An aluminium robot arm, 44 mm thick with a 36 mm H7 eye, carries an elbow bracket that swings 130° on this pin. Counted from the arm's middle, the bracket's cheeks begin at ±23 mm and hold taper roller bearings of 20 × 42 × 15 mm with their outer faces at ±42.5 mm, a 0.5 mm shim behind each, and seals whose lips run on 35 mm at about ±25.5 mm. A jam can put 15 kN on one bearing, the hall reaches 40 °C, the pin must not work loose in the arm, and 200 are needed a year.

The pin must stay fast in aluminium and carry bearings on two short journals. It is turned from quenched and tempered 42CrMo4 and ground.

The weakest place is where a journal meets its shoulder. 15 kN at 8 mm from the bearing's middle, on a full 20 mm, would give about 153 MPa, well inside this steel.

A grinding wheel, though, leaves a radius in a plain corner; the shim would ride on it, and the bearings would lose their preload as it beds in. So each journal has a relief groove at its shoulder, 2 mm wide and 0.2 mm deep, cut 0.1 mm into the shoulder's face as well, with a radius of 0.4 mm. On the 19.59 mm left, a jam gives about 163 MPa, and some 450 MPa at the notch, still under the 650 MPa at which this steel yields.

The middle is 36.06 mm thick, a press fit in the eye. At 40 °C the aluminium grows less than 0.01 mm more than the steel, so the fit stays tight. A collar of 39 mm, 1 mm long, stops the pin at the right depth.

Next to the middle lie lands of 35 mm for the seals. They end at ±27 mm as shoulders for the shims. The 19.99 mm journals let the bearings slide on by hand, and the pin ends flush with their outer faces, 85 mm overall.

The part in CadQuery (millimetres):

```python
"""Elbow pin."""

import cadquery as cq

LEAD = 0.5  # lead-in chamfer
PRESS = 0.06
SLIP = 0.01
ARM_T = 44
FORK_GAP = ARM_T + 2
ELBOW_BEARING = (20, 42, 15)
ELBOW_SEAL, ELBOW_SHIM = (35, 42, 4), (20, 28, 0.5)  # the shims are picked to the measured stack, for 0.05 of preload
ELBOW_SEAT_T = 22  # the cheek round the bearing and its seal
CAP_SPIGOT = 2.5
ELBOW_EYE_D, COLLAR_D = 36, 39  # the pin is pressed into the arm up to its collar
RELIEF_W, RELIEF_DEPTH, RELIEF_IN, RELIEF_R = 2, 0.2, 0.1, 0.4  # groove for the grinding wheel at each journal's shoulder; RELIEF_IN: how far it cuts into the shoulder's face
ELBOW_PIN_D = ELBOW_BEARING[0] - SLIP
ELBOW_FACE_Z = FORK_GAP / 2 + ELBOW_SEAT_T  # under the elbow's caps
CAP_SEAT_Z = ELBOW_FACE_Z - CAP_SPIGOT  # outer face of the elbow bearings
ELBOW_SHOULDER_Z = CAP_SEAT_Z - ELBOW_BEARING[2] - ELBOW_SHIM[2]


def elbow_pin_end():
    """From the middle of one end: the bearing's journal, its relief groove, and the land that the seal runs on."""
    r, land, end, shoulder = ELBOW_PIN_D / 2, ELBOW_SEAL[0] / 2, CAP_SEAT_Z, ELBOW_SHOULDER_Z
    floor, face = r - RELIEF_DEPTH, shoulder - RELIEF_IN
    # the groove runs out at 1 in 4, on the journal and on the shoulder's face
    relief = [(r, shoulder + RELIEF_W), (floor, shoulder + RELIEF_W - 4 * RELIEF_DEPTH), (floor, face), (r + RELIEF_R, face), (r + RELIEF_R + 4 * RELIEF_IN, shoulder)]
    return [(0, end), (r - LEAD, end), (r, end - LEAD), *relief, (land - LEAD, shoulder), (land, shoulder - LEAD)]


def elbow_pin_profile():
    land, body, collar, half = ELBOW_SEAL[0] / 2, (ELBOW_EYE_D + PRESS) / 2, COLLAR_D / 2, ARM_T / 2
    middle = [(land, FORK_GAP / 2), (collar, FORK_GAP / 2), (collar, half), (body, half), (body, 2 * LEAD - half), (land, LEAD - half)]
    return elbow_pin_end() + middle + [(r, -z) for r, z in reversed(elbow_pin_end())]


profile = elbow_pin_profile()

body = cq.Workplane("XZ").polyline(profile).close().revolve(360, (0, 0, 0), (0, 1, 0))

# the inner corner of each relief groove
result = (
    body.edges("%CIRCLE")
    .filter(lambda e: e.radius() < ELBOW_PIN_D / 2 and abs(e.Center().z) < ELBOW_SHOULDER_Z)
    .fillet(RELIEF_R)
)
```
